This piece joins a sander's swinging belt arm to its base and houses the drum's rear bearing. The arm turns about the drum's axis, so one part does both. Measure rearward from the arm's rear wall, and sideways from the drum's axis along the arm.

The wall is 2.5 mm steel with a 34 mm hole on the axis and M6 threads at 35 mm along, 14 mm to each side, and at 53 mm on the line. The bearing is 28 mm across and lies from -1.5 to 6.5; it must float endways. A split collar with a 40 mm bore, from 13 to 33, clamps the part at any angle. A pulley's 17 mm hub begins at 37 and its 32 mm toothed part at 39, and a 16 mm spacer turns inside.

With the arm upright, an 8 mm pin 36 mm from the axis must stop it. It then lies 146 degrees anticlockwise from the arm's length, seen from the rear, and spans 3 to 13. Users push with 100 N, 363 mm out. 20,000 a year.

The push gives 36 N m about the axis. Shared over the three screws, the farthest takes about 340 N, little for an M6. A 5.5 mm flange that narrows toward that screw is enough.

Flange, ear and trunnion in one piece call for die casting, in A380 aluminium. The round fits are then turned: a 33.9 mm spigot that centres the part in the arm's wall, a 39.94 mm trunnion for the collar, and the bearing seat.

The seat is 28.01 mm, so the outer ring can slide, and it ends at 7.5 mm. That leaves the bearing 1 mm of free length and keeps the seat 5.5 mm short of the collar, which would otherwise squeeze the bearing when clamped.

A groove at 33.3 mm takes a snap ring behind the collar. The trunnion ends at 37 mm, 2 mm short of the pulley's toothed part, and the hub turns clear of its bore. The ear's face is set 4 mm off the pin's centre, the pin's radius, so they touch just as the arm stands upright.

The push also sets the ear's thickness. At the pin, 36 mm out, the push becomes 1000 N, and it acts 14 mm from the ear's root. On a section 7 mm thick and 12 mm deep, 14 N m would give about 143 MPa. A380 yields near 160, which leaves too little for a sharp corner at the root or for an arm swung hard against the pin. So the ear is 10 mm thick, with the extra on the side away from the pin. The stress is then 70 MPa, or 73 with the casting's draft, under half the yield. At the root both faces flare into the round on 4 mm radii, which end nearly 5 mm short of the pin.

The part in OpenSCAD (millimetres):

```openscad
// Bearing support. Bearing housing and trunnion; z = 0 lies on the bed's rear wall.

$fn = 96;
eps = 0.01;

shroud_y = 133;
motor_z = 106;
drum_x = -86;
drum_z = 232;
pulley_y = 157;
drive_angle = atan2(drum_z - motor_z, drum_x);
shroud_height = 20;
trunnion_d = 39.94;
stop_pin_r = 36;
stop_pin_d = 8;
bearing_width = 8;
sliding_seat = 28.01;  // H7: the rear bearing floats, and the front one locates the drum
sliding_depth = bearing_width + 2;
pilot_d = 33.9;
bed_rear = 120;
bed_t = 2.5;
support_holes = [[35, -14], [35, 14], [53, 0]];
trunnion_steps = [for (y = [shroud_y, shroud_y + shroud_height + 0.3, pulley_y]) y - bed_rear];  // shoulder, groove and end
trunnion_groove = [38.5, 1.6];
stop_ear = 180 - drive_angle + 90 + asin(stop_pin_d / 2 / stop_pin_r);  // meets the stop pin when the arm stands upright

shoulder = trunnion_steps[0];
groove = trunnion_steps[1];
end = trunnion_steps[2];
root = trunnion_groove[0];
width = trunnion_groove[1];
seat = sliding_depth - bed_t;  // short of the collar, which so squeezes no bearing

flange_r = 22.5;
flange_t = 5.5;
flange_outline = [[0, -21, 0], [41, -21, 6], [60, -5, 4], [60, 5, 4], [41, 21, 6], [0, 21, 0]];

ear_t = 10;
ear_outline = [
    [17, -10, 0],
    [25, 0, 4],
    [stop_pin_r + 4, 0, 1],
    [stop_pin_r + 4, ear_t, 2],
    [23, ear_t, 4],
    [12, 17, 0],
];

// The points of a counterclockwise outline, with each corner [x, y, r] rounded and all sides moved in by inset.
function rounded(corners, inset = 0) = [
    for (i = [0 : len(corners) - 1])
        let (
            n = len(corners),
            p = corners[i],
            a = corners[(i + n - 1) % n],
            b = corners[(i + 1) % n],
            heading = atan2(p.y - a.y, p.x - a.x),
            turn = (atan2(b.y - p.y, b.x - p.x) - heading + 540) % 360 - 180,
            middle = heading + turn / 2,
            r = sign(turn) * p[2],  // negative in an inner corner
            reach = 1 / cos(turn / 2),
            centre = [p.x, p.y] + r * reach * [-sin(middle), cos(middle)],
            steps = ceil($fn * abs(turn) / 360)
        )
        each r == 0
            ? [centre + inset * reach * [-sin(middle), cos(middle)]]
            : [for (k = [0 : steps])
                let (t = heading + turn * k / steps)
                centre + (r - inset) * [sin(t), -cos(t)]]
];

// A rounded outline, extruded with its sides leaning in by taper degrees.
module tapered(corners, h, taper) {
    bottom = rounded(corners);
    top = rounded(corners, h * tan(taper));
    n = len(bottom);
    polyhedron(
        points = concat([for (p = bottom) [p.x, p.y, 0]], [for (p = top) [p.x, p.y, h]]),
        faces = concat(
            [[for (i = [0 : n - 1]) i]],
            [[for (i = [n - 1 : -1 : 0]) n + i]],
            [for (i = [0 : n - 1]) [i, n + i, n + (i + 1) % n, (i + 1) % n]]
        )
    );
}

// A half section of [diameter, z], revolved about z.
module turned(points) {
    rotate_extrude()
        polygon([for (p = points) [p[0] / 2, p[1]]]);
}

module flange() {
    cylinder(h = flange_t, r1 = flange_r, r2 = flange_r - flange_t * tan(1));
    tapered(flange_outline, flange_t, 1);
}

// the ear that meets the stop pin; its root flares into the round
module ear() {
    rotate(stop_ear)
        tapered(ear_outline, shoulder - 1, 1);
}

module trunnion() {
    turned([
        [0, 0], [44.04, 0], [43, shoulder], [trunnion_d, shoulder],
        [trunnion_d, groove], [root, groove], [root, groove + width], [trunnion_d, groove + width],
        [trunnion_d, end - 0.5], [trunnion_d - 1, end], [0, end],
    ]);
}

module bore() {
    turned([
        [0, -bed_t - eps], [sliding_seat, -bed_t - eps], [sliding_seat, seat], [25.5, seat],
        [25.8, seat + 1.5], [29, seat + 3], [31, end], [31, end + eps], [0, end + eps],
    ]);
}

module holes() {
    for (p = support_holes)
        translate([p[0], -p[1], -eps])
            cylinder(
                h = flange_t + 2 * eps,
                r1 = 3.5 - (flange_t + eps) * tan(3),
                r2 = 3.5 + eps * tan(3)
            );
}

module support() {
    difference() {
        union() {
            flange();
            translate([0, 0, -bed_t])
                cylinder(h = bed_t + eps, d = pilot_d);
            ear();
            trunnion();
        }
        bore();
        holes();
    }
}

support();
```
